When a test head docks on a probe card, it pulls the card's middle against a fixed beam. This part is the contact between them, and it sets the height of the probe tips.

- Card side: a flat steel plate with M2 threads at (±8, ±8) mm from the centre.
- Tester side: a beam flat 25 mm square, 4 mm behind that plate. The beam's central recess takes a 12 mm boss, 6 mm long.
- An M5 screw in the beam draws the boss in. It must not reach the plate.
- Nothing may stand proud of the 25 mm flat except the boss.
- Take 360 N as the worst pull.
- Clean-room air, 15 to 85 °C, docked repeatedly; no paint or loose plating.
- Yearly need: 200.

The two neighbours leave 4 mm between plate and beam, so the pad is 4 mm thick and ground to height. Pad and boss are one milled piece of stainless 304, which needs no paint or plating in clean-room air.

Four M2 screws hold it. At 360 N each takes 90 N, and 90 / 2.07 mm² = 43 MPa, which is low for a stainless screw. Their heads sit in 4.4 mm counterbores, 2.2 mm deep, so a 2 mm head stays 0.2 mm below the bearing face.

The M5 thread runs 7 mm deep, through the 6 mm boss and into the pad. Its core hole stops at 8.5 mm, which leaves a 1.5 mm floor between the draw screw and the plate. The pad's corners are rounded to 3 mm.

The part in CadQuery (millimetres):

```python
"""Bearing pad."""

import cadquery as cq


def four(*points):
    """Each point and its mirror images about both axes."""
    return sorted({(i * x, j * y) for x, y in points for i in (1, -1) for j in (1, -1)})


CLEAR = {1.6: 2, 2: 2.4, 3: 3.4}  # ISO 273 clearance holes
PAD, PAD_T, PAD_R, PAD_SCREWS, PAD_CBORE = 25, 4, 3, four((8, 8)), (4.4, 2.2)
BOSS_D, BOSS_H = 12, 6  # the tester's draw screw pulls the pad onto its bridge beam, which then fixes the tips' height
DRAW_D, DRAW_THREAD, DRAW_CORE = 5, 7, (4.2, 8.5)  # M5

result = (
    cq.Workplane("XY")
    .rect(PAD, PAD)
    .extrude(PAD_T)
    .edges("|Z")
    .fillet(PAD_R)
    .faces("<Z")
    .workplane()
    .pushPoints(PAD_SCREWS)
    .cboreHole(CLEAR[2], PAD_CBORE[0], PAD_CBORE[1])
    .faces("<Z")
    .workplane()
    .circle(BOSS_D / 2)
    .extrude(BOSS_H)
    .faces("<Z")
    .workplane()
    .cboreHole(DRAW_CORE[0], DRAW_D, DRAW_THREAD, DRAW_CORE[1])
)
```
